- Holds the glass cross hairs of a surveying telescope. A fitter shifts it on a collimator until the hairs lie on the sight line, then clamps it.
- Datum: the telescope's centre axis. The eyepiece and the cross hairs are 10.5 mm to one side.
- It lies in a straight slot, 12 mm wide and 3.8 mm deep, under a cover plate. The boss that the slot crosses ends 17.4 mm from the datum.
- Two M2 threads in the slot's floor: 1.5 mm toward the eyepiece side, 2.4 mm above and below the datum. Screw heads are 4 mm across and 1.6 mm high.
- Glass: 10 mm across, 1.5 mm thick, on the side toward the eye. The image on it is 5.5 mm across.
- Adjustment: at least 0.25 mm in every direction.
- No reflections; dry; -20 to +50 °C. 3,000 a year.

The depth settles the thickness: 3.8 mm less 1.5 mm of glass leaves 2.3 mm, so the holder is a flat 2 mm plate. The screw heads then end 0.2 mm under the cover plate. It is laser-cut from aluminium 5052 and anodised black.

It is 11 mm wide in the 12 mm slot, so it can move 0.5 mm either way. The screw holes are 2.6 mm for M2, which gives 0.3 mm in every direction and sets the range. Even when fully shifted, the 4 mm heads still cover the holes.

A 7 mm opening passes the whole 5.5 mm image and leaves a 1.5 mm ledge, on which the glass is bonded.

The end round the glass is a half circle that reaches 16 mm from the datum, inside the boss. Both screws sit at the other end, so they stay clear of the glass while the fitter works.

The model, in CadQuery:

```python
"""Reticle holder."""

import cadquery as cq

SIDES = (1, -1)  # the two screws lie above and below the telescope's centre axis

EYE_X = 10.5
RETICLE_Y, RETICLE_D = 53.2, 10
RETICLE_SEAT, RETICLE_SLOT, RETICLE_SCREWS = RETICLE_Y - 2, 12, [(1.5, s * 2.4) for s in SIDES]  # under the rear plate, the reticle's holder is shifted on a collimator and clamped

half, left = RETICLE_SLOT / 2 - 0.5, RETICLE_SCREWS[0][0] - 3.2
holder = (
    cq.Workplane("XY", origin=(left, 0, 0))
    .box(EYE_X + half - left, 2 * half, RETICLE_Y - RETICLE_SEAT, centered=(False, True, False))
    .edges("|Z and >X")
    .fillet(half - 0.1)
    .edges("|Z and <X")
    .fillet(1)
    .faces(">Z")
    .workplane(origin=(0, 0, 0))
    .pushPoints([(EYE_X, 0)])
    .hole(RETICLE_D - 3)
    .faces(">Z")
    .workplane(origin=(0, 0, 0))
    .pushPoints(RETICLE_SCREWS)
    .hole(2.6)
)

result = holder
```
